An operator's touch screen sits in a sheet-metal housing, 186 wide and 158 high, that is open at the back. It must be closed and hung on the front of a machine's corner post. Measure from the housing's lower corner on the post side. The post's face is 40 wide from that edge and ends 114 up, and M5 screws come through it from behind at 18 across, 34 and 94 up. Between them, at 64 up, a cable leaves the post through a grommet whose lip is 16 across and stands 2 proud. The housing has M4 threads at 60 and 166 across, 13 and 145 up. Screen and housing weigh about 2 kg, and a finger may push with 50 N as far out as 146 across. We need 60 a year.

The screen overhangs its post, so the back is a bracket as much as a lid. I make it a flat plate of 5 mm S235, 186 × 158, laser cut and powder coated.

A 50 N push acts 106 mm beyond the post's edge, and the post screws hold the plate 22 mm behind that edge. Counting only the 114 mm of height that the post backs, the push bends the plate by 50 × 106² × (106 + 22) / (3 × 210,000 × 1,188) = 0.10 mm. At 2 mm thick it would give 1.5 mm, and the screen would feel loose.

The thickness also lets the two M5 post screws thread straight into the plate, six turns deep, so no nuts are needed inside the closed housing. The cable passes through a 20 mm hole, which clears the grommet's lip by 2 mm all round and lets the plate lie flat on the post. Four 5.5 mm holes for the M4 screws give the housing some room to line up.

CAD program (build123d, mm):

```python
"""Screen back, in the machine's coordinates: the brief's corner lies at x = 600, z = 1266; across runs toward -x, and up along z.
The post's face is y = 0, and the housing lies toward -y."""

import itertools
from build123d import *

PITCH = {3: 0.5, 4: 0.7, 5: 0.8, 6: 1, 8: 1.25, 12: 1.75}
CLEAR = {3: 3.4, 4: 4.5, 5: 5.5, 6: 6.6, 8: 9}
GROMMETS = {"Grommet 12": (12, 8), "Grommet 20": (20, 15), "Grommet 30": (30, 24), "Grommet 50": (50, 42)}  # hole and bore
POST_W = 40
SCREEN_X = (414, 600)
SCREEN_Z = (1266, 1424)
SCREEN_POST_X = 582
SCREEN_BACK_T = 5
DOWN = (Align.CENTER, Align.CENTER, Align.MAX)
CUT = Mode.SUBTRACT
RIGHT = (1, 0, 0)
BACK = (0, 1, 0)
ABOVE = (0, 0, 1)


def at(point, z=ABOVE, x=None):
    """A place at point whose z axis looks along z."""
    return Plane(point, x_dir=x or (BACK if z[0] else RIGHT), z_dir=z).location


def grid(xs, ys, zs):
    """All points that these coordinates give; each is one number or several."""
    return list(itertools.product(*[v if isinstance(v, (tuple, list)) else [v] for v in (xs, ys, zs)]))


def block(xs, ys, zs, mode=Mode.ADD):
    with Locations((sum(xs) / 2, sum(ys) / 2, sum(zs) / 2)):
        Box(abs(xs[1] - xs[0]), abs(ys[1] - ys[0]), abs(zs[1] - zs[0]), mode=mode)


def drilled(points, face, d, depth):
    """Holes from points on a face that looks along face."""
    with Locations(*[at(p, face) for p in points]):
        Cylinder(d / 2, depth, align=DOWN, mode=CUT)


def tapped(points, face, m, depth, blind=False):
    drilled(points, face, m, depth)
    if blind:
        drilled(points, face, m - PITCH[m], depth + 2 * PITCH[m])


POST_SCREWS = grid(SCREEN_POST_X, 0, (1300, 1360))
POST_HOLE = (SCREEN_POST_X, 0, 1330)
SCREEN_BACK_SCREWS = grid((SCREEN_X[0] + 20, SCREEN_X[1] - POST_W - 20), 0, (SCREEN_Z[0] + 13, SCREEN_Z[1] - 13))

with BuildPart() as back:
    block(SCREEN_X, (-SCREEN_BACK_T, 0), SCREEN_Z)
    fillet(back.edges().filter_by(Axis.Y), 3)
    drilled(SCREEN_BACK_SCREWS, BACK, CLEAR[4] + 1, SCREEN_BACK_T)
    drilled([POST_HOLE], BACK, GROMMETS["Grommet 12"][0] + 8, SCREEN_BACK_T)
    tapped(POST_SCREWS, BACK, 5, SCREEN_BACK_T)

result = back.part
```
